This is the lower half of the clamp that fixes a drone motor to its arm. On four of the six arms it also carries a spray nozzle.

Positions are from the point where the motor's axis crosses the tube's axis, x outward:

- carbon tube, 30 mm outside, ending at x = 14
- upper half: its face is 0.5 mm above the tube's axis, with M3 threads 10 mm deep at x = ±11, y = ±18.6
- nozzle block: a flat top of 20 x 16 mm, centred under the motor, with an M5 thread 7.5 mm deep. It weighs under 0.1 kg with its nozzle, and its top may lie up to 25 mm below the tube's axis.

The motor pulls upward with 90 N, which reaches the tube through this part. Arms without a nozzle must not trap water here. The part hangs in spray mist and rotor wash. One design serves all arms, at 360 a year.

Thrust pulls the upper half up, so this half presses the tube from below and its four screws share 90 N, about 23 N each. Clamping, not strength, sets the sizes.

The part is milled from 6061. Its face stays 0.5 mm below the tube's axis, which leaves a 1 mm gap to close on the tube. The screw heads sit in 6 mm counterbores 8 mm below the axis, so M3 x 16 screws get 7.5 mm of thread.

The nozzle's M5 screw goes in from inside, before the tube. Its head lies in a 10 mm recess just below the tube, on 3.8 mm of metal, and an M5 x 10 screw has 6.2 mm left for the block. Where there is no nozzle, the same 5.5 mm hole drains the recess, but alone it would not drain the tube: the tube's wall covers it, and the seat's closed end at x = 14 would dam the open 27 mm bore up to 13 mm deep. So a slot 4 mm wide runs along the bottom of the seat, from the recess to x = 17 and down to 18.2 mm below the axis, level with the recess's floor. It is open to the top beyond the tube's end, so that water runs from there to the hole, and its end is round, for a 4 mm cutter.

The bottom is 22 mm below the axis. An R8 edge rounds it for the airflow and still leaves a flat larger than the block.

The model, in build123d:

```python
"""Motor cap."""

from build123d import *

CLEAR = {3: 3.4, 4: 4.5, 5: 5.5, 6: 6.6}
TUBE_D = 30
TUBE_PAST = 14
MOUNT_R = 28
MOUNT_W = 46
MOUNT_CORNER = 12
MOUNT_SPLIT = 0.5
CAP_BOTTOM = 22
CAP_ROUND = 8
WAIST_R, WAIST_Y = 7, 27.5
CLAMP_PITCH = (22, 37.2)
CLAMP_SEAT = 8
CLAMP_CBORE = 6
STEM_SEAT, STEM_CBORE = 18.2, 10
DRAIN_W, DRAIN_TO = 4, 17
DOWN = (Align.CENTER, Align.CENTER, Align.MAX)
CUT = Mode.SUBTRACT


def mount_outline(waisted=False):
    with BuildSketch() as outline:
        Circle(MOUNT_R)
        Rectangle(3 * MOUNT_R, MOUNT_W, mode=Mode.INTERSECT)
        fillet([v for v in outline.vertices() if abs(v.Y) > 1], MOUNT_CORNER)
        if waisted:
            with Locations((0, WAIST_Y), (0, -WAIST_Y)):
                Circle(WAIST_R, mode=CUT)
    return outline.sketch


def tube_seat():
    with BuildPart() as seat:
        with BuildSketch(Plane.YZ.offset(TUBE_PAST)):
            Circle(TUBE_D / 2)
        extrude(amount=-2 * MOUNT_R)
    return seat.part


with BuildPart() as cap:
    extrude(Plane.XY.offset(-CAP_BOTTOM) * mount_outline(), amount=CAP_BOTTOM - MOUNT_SPLIT)
    fillet(cap.faces().sort_by(Axis.Z)[0].edges(), CAP_ROUND)
    add(tube_seat(), mode=CUT)
    with GridLocations(*CLAMP_PITCH, 2, 2):
        Cylinder(CLEAR[3] / 2, CAP_BOTTOM, align=DOWN, mode=CUT)
        with Locations((0, 0, -CLAMP_SEAT)):
            Cylinder(CLAMP_CBORE / 2, CAP_BOTTOM, align=DOWN, mode=CUT)
    Cylinder(CLEAR[5] / 2, CAP_BOTTOM, align=DOWN, mode=CUT)  # holds the nozzle; a drain on the front arms
    Cylinder(STEM_CBORE / 2, STEM_SEAT, align=DOWN, mode=CUT)
    with BuildSketch(Plane.XY.offset(-STEM_SEAT)), Locations((DRAIN_TO / 2, 0)):
        SlotOverall(DRAIN_TO, DRAIN_W)  # leads water from the tube's open end to the drain
    extrude(amount=STEM_SEAT, mode=CUT)

result = cap.part
```
